Two drives meet at the left hip of a 16 kg walking robot, and this link carries the leg from one to the other. From the hip's centre, the roll drive's output face is centred 20.2 mm outward, 53.3 mm back and 7.4 mm up, and looks straight at that centre; the pitch drive's output face is 24 mm outward and looks outward. Both outputs have a 28 mm pilot 1.5 mm high, six M4 threads on a 44 mm circle, in two opposite groups of three spaced 48 degrees, and a 4 mm dowel 2.5 mm high on the same circle, midway between the groups, and may be clocked freely. The pitch drive's round housing, 92 mm across, swings with the thigh inside the link from 40 degrees back to 110 forward. The thigh's beam swings along below it; its back slopes from 27 mm behind the pitch axis at 33 mm down to 12 mm behind at 62 mm down. Each drive gives 33.5 N m at its peak, a hard step brings 238 N, and three links are built a year.

The link must turn a corner round a 92 mm housing, with screws at both ends that a driver can reach. That shape would take many set-ups on a mill. For three a year I sinter it in PA12 and machine only the screw seats.

It is a thick, rounded elbow that bulges to about 47 mm from the leg's middle plane and ends in two 60 mm discs. A round hollow of 48 mm radius leaves 2 mm round the thigh's housing.

Nylon would creep under the screws, so each of the twelve holes is a 7 mm seat for a metal sleeve. Peak torque puts 33.5 / (6 × 0.022) = 254 N on a sleeve, about 5 MPa on its 7 mm long wall. The two bolt circles are turned by 4 and -12 degrees, so that the tunnels for the roll screws pass between the pitch screws.

CAD program (FreeCAD, mm):

```python
"""Hip link left."""

import FreeCAD as App
import Part
from FreeCAD import Vector
from math import cos, radians, sin, tan

X = Vector(1, 0, 0)
Y = Vector(0, 1, 0)
Z = Vector(0, 0, 1)
FAR = 400
YAW_LEAN, ROLL_SPLAY = 20, 22
ROLL_FACE = 57.5
LEG_FACE = 24
SLEEVE_D = 7
SLEEVE_HEAD = (10, 1)
OUTPUT_SLEEVE = 8
SPOT_FACE_D, SLEEVE_SQUEEZE = 10.5, 0.05
SEAM, PRINTED_PLAY = 0.5, 0.4
OUTPUT_CIRCLE = 44
OUTPUT_FAN = 48
PILOT_D, PILOT_HEIGHT, DOWEL_D, DOWEL_HEIGHT = 28, 1.5, 4, 2.5
PILOT_BEVEL = 0.4
RING_D = 92
HIP_DISC_D, HIP_DISC, HIP_CHEEK, HIP_BULGE = 60, 7.5, 12, 47
ROLL_CLOCK, PITCH_CLOCK = 4, -12  # the bolt circles are turned so that the roll screws' tunnels pass between the pitch screws
KNEE_GAP = 2


def pos(x, y, z=0):
    return App.Placement(Vector(x, y, z), App.Rotation())


def rot(axis, angle):
    return App.Placement(Vector(0, 0, 0), App.Rotation(axis, angle))


def axes(origin, z, y):
    """A place with the given z and y directions."""
    return App.Placement(origin, App.Rotation(y.cross(z), y, z, "ZXY"))


def on_circle(d, angles):
    return [pos(d / 2 * cos(radians(a)), d / 2 * sin(radians(a))) for a in angles]


def within(place, pattern):
    return [place * p for p in pattern]


OUTPUT_HOLES = on_circle(OUTPUT_CIRCLE, [a + b for a in (0, 180) for b in (-OUTPUT_FAN, 0, OUTPUT_FAN)])
DOWEL = pos(0, OUTPUT_CIRCLE / 2)
HIP_TILT = rot(Y, -YAW_LEAN) * rot(Z, -ROLL_SPLAY)
ROLL_OUTPUT = HIP_TILT * axes(Vector(0, ROLL_FACE, 0), -Y, X) * rot(Z, ROLL_CLOCK)
PITCH_OUTPUT = axes(Vector(LEG_FACE, 0, 0), X, -Y) * rot(Z, PITCH_CLOCK)


def outline(points, y=0):
    """A closed wire in the XZ plane at y, through corners (x, z) or (x, z, radius)."""
    places = [Vector(p[0], y, p[1]) for p in points]
    corners = []
    for i, p in enumerate(points):
        c = places[i]
        r = p[2] if len(p) > 2 else 0
        if r:
            a = (places[i - 1] - c).normalize()
            b = (places[(i + 1) % len(places)] - c).normalize()
            half = a.getAngle(b) / 2
            middle = c + (a + b).normalize() * (r / sin(half) - r)
            corners.append((c + a * (r / tan(half)), middle, c + b * (r / tan(half))))
        else:
            corners.append((c, None, c))
    edges = []
    for i, (start, middle, end) in enumerate(corners):
        if middle is not None:
            edges.append(Part.Arc(start, middle, end).toShape())
        edges.append(Part.LineSegment(end, corners[(i + 1) % len(corners)][0]).toShape())
    return Part.Wire(edges)


def block(x0, x1, y0, y1, z0, z1, place=App.Placement()):
    box = Part.makeBox(x1 - x0, y1 - y0, z1 - z0, Vector(x0, y0, z0))
    return box.transformed(place.toMatrix())


def turned(points, place):
    """Revolves a figure in (radius, z) about the z axis of a place."""
    solid = Part.Face(outline(points)).revolve(Vector(0, 0, 0), Z, 360)
    return solid.transformed(place.toMatrix())


def bosses(places, d, z0, z1):
    return [Part.makeCylinder(d / 2, z1 - z0, Vector(0, 0, z0)).transformed(p.toMatrix()) for p in places]


def sleeve_land(length):
    return length - SLEEVE_HEAD[1] + SLEEVE_SQUEEZE


def sleeve_holes(places, length, room):
    return bosses(places, SLEEVE_D, -SEAM, length) + bosses(places, SPOT_FACE_D, sleeve_land(length), length + room)


def output_seat(place, room):
    """Pilot recess, dowel hole and six screws on a drive's output; in nylon the screws pass through sleeves."""
    r = (PILOT_D + PRINTED_PLAY) / 2
    pilot = turned([(0, 0), (r + PILOT_BEVEL, 0), (r, PILOT_BEVEL), (r, PILOT_HEIGHT + SEAM), (0, PILOT_HEIGHT + SEAM)], place)
    dowel = bosses([place * DOWEL], DOWEL_D + PRINTED_PLAY, 0, DOWEL_HEIGHT + SEAM)
    return [pilot] + dowel + sleeve_holes(within(place, OUTPUT_HOLES), OUTPUT_SLEEVE, room)


def make_hip_link_left():
    """A rounded elbow from the roll output behind the thigh to the pitch output outside it."""
    r = HIP_DISC_D / 2
    rows = [(-4, LEG_FACE + HIP_CHEEK - 1, r - 1.5), (14, HIP_BULGE - 5, r - 1), (32, HIP_BULGE, r - 1), (48, HIP_BULGE - 1, r - 3), (62, HIP_BULGE - 8, r - 8)]  # y, outer, half height
    sections = [outline([(6, y / 12 - h), (x, y / 12 - h, 11), (x, y / 12 + h, 11), (6, y / 12 + h)], y) for y, x, h in rows]
    link = Part.makeLoft(sections, True, False, False, 8)
    link = link.fuse(turned([(0, 0), (r, 0), (r, HIP_CHEEK, 4), (0, HIP_CHEEK)], PITCH_OUTPUT)).removeSplitter()
    link = link.fuse(bosses([ROLL_OUTPUT], HIP_DISC_D, 0, HIP_DISC)[0]).removeSplitter()

    cuts = [block(-FAR / 2, FAR / 2, -FAR / 2, FAR / 2, -40, 0, ROLL_OUTPUT)]
    room = RING_D / 2 + KNEE_GAP
    cuts.append(turned([(0, 0), (room - 6, 0), (room, -6), (room, -60), (0, -60)], PITCH_OUTPUT))
    cuts.append(block(0, LEG_FACE - SEAM, 30, room - 1, -30, -7))  # the back of the thigh swings in here
    cuts += output_seat(PITCH_OUTPUT, 30)
    cuts += output_seat(ROLL_OUTPUT, 70)
    cuts.append(block(-12, 0, -10, 4, HIP_DISC, 30, ROLL_OUTPUT * OUTPUT_HOLES[4]))  # the top inner screw's tunnel is open above
    for c in cuts:
        link = link.cut(c)
    return link.removeSplitter()


result = make_hip_link_left()
Part.show(result)
```
